An underwater vehicle's thruster hangs on a 4 mm bracket that touches an upright post, 25 mm in diameter. Bracket and post are 316 stainless steel. Where it meets the post the bracket is only 23 mm deep, and it bends easily sideways. This part stiffens that joint.

- Datum, seen from above: the bracket's back face, level with the thruster's mounting centre. x runs along the bracket toward the post, y away from the thruster.
- Post axis: x = 58.0, y = 12.6 mm.
- Below the mount's nuts, the back face is free from x = −22 mm up to the post.
- Thrust: 170 N either way, slanted 45°, so 120 N acts along x at y = −51 mm. As much acts up or down there; a second rib, from the bracket's top edge to the hoop on the post's top, keeps the bracket from tipping under it.
- It must go on after bracket and post are in place.
- Sea water, unpainted. 40 a year.

The thrust twists the joint with 120 N × 63.6 mm = 7.6 N m. The bracket alone has a section modulus of 23 × 4² / 6 = 61 mm³ and would see 120 × 49 / 61 = 96 MPa beside a weld, reversing with every change of thrust.

A flat rib lying across the bracket's back turns that load into its own plane. I cut it by laser from 3 mm 316, which welds to both neighbours and needs no paint. It starts 6 mm deep at x = −16 and grows to about 30 mm before the post, where 3 × 30² / 6 = 450 mm³ brings the stress to 17 MPa.

Its end is a 12.5 mm radius that fits some 140° of the post. That gives about 30 mm of weld, yet stays open enough for the rib to slide up to the post from the side.

The model, in build123d:

```python
"""Post rib. Runs along the bracket's back and some 140 degrees round the post"""

import math
from build123d import *

sin, cos, tan = (lambda a, f=f: f(math.radians(a)) for f in (math.sin, math.cos, math.tan))
TUBE_D = 25
TUBE_R = TUBE_D / 2
HALF_W = 315
TOP_Z = 480
POST_Y = 235
LUG_T = 4
RIB_T = 3
RIB_FROM = -16
ROOF_Z = 585
PORT_X = 146
PORT_Y = 156
SADDLE_Z = 146
SADDLE_H = 47
LEAN, SINK = 45, 20  # upper thrusters: angle from upright, and the mouth's depth along the axis


def outline(points, plane=Plane.XY):
    """A closed sketch through (x, y) or (x, y, corner radius)."""
    with BuildSketch(plane) as sketch:
        with BuildLine():
            Polyline(*[p[:2] for p in points], close=True)
        make_face()
        for p in points:
            if len(p) > 2:
                fillet(sketch.vertices().sort_by_distance((*p[:2], 0))[0], p[2])
    return sketch.sketch


def frame(origin, z=(0, 0, 1), x=None):
    return Plane(origin=tuple(origin), x_dir=x and tuple(x), z_dir=tuple(z)).location


def point(place, x=0, y=0, z=0):
    return (place * Pos(x, y, z)).position


def upper_axis(sx, sy):
    """An upper thruster's mouth, and the way to its nose."""
    along = Vector(sx * sin(LEAN) * sin(45), sy * sin(LEAN) * cos(45), -cos(LEAN))
    return Vector(sx * PORT_X, sy * PORT_Y, ROOF_Z) + along * SINK, along


def rib_place(sx, sy, rise=0):
    """On the back of a thruster's bracket: X along it toward the post, Y away from it."""
    mouth, along = upper_axis(sx, sy)
    return frame(mouth + along * SADDLE_Z + Vector(sx, -sy).normalized() * (SADDLE_H + LUG_T) + Vector(0, 0, rise), (0, 0, -sx * sy), (sx, sy, 0))


RIB_POST = point(rib_place(1, 1).inverse(), HALF_W, POST_Y, TOP_Z)  # where the axes of post and hoop meet

x, y, _ = RIB_POST
with BuildPart() as rib:
    extrude(outline([(RIB_FROM, 0), (x - 8, 0), (x - 8, y), (x, y), (x, y + 19, 2), (x - 14, y + 19, 10), (RIB_FROM, 6, 3)]), RIB_T / 2, both=True)
    with Locations((x, y)):
        Hole(TUBE_R)

result = rib.part
```
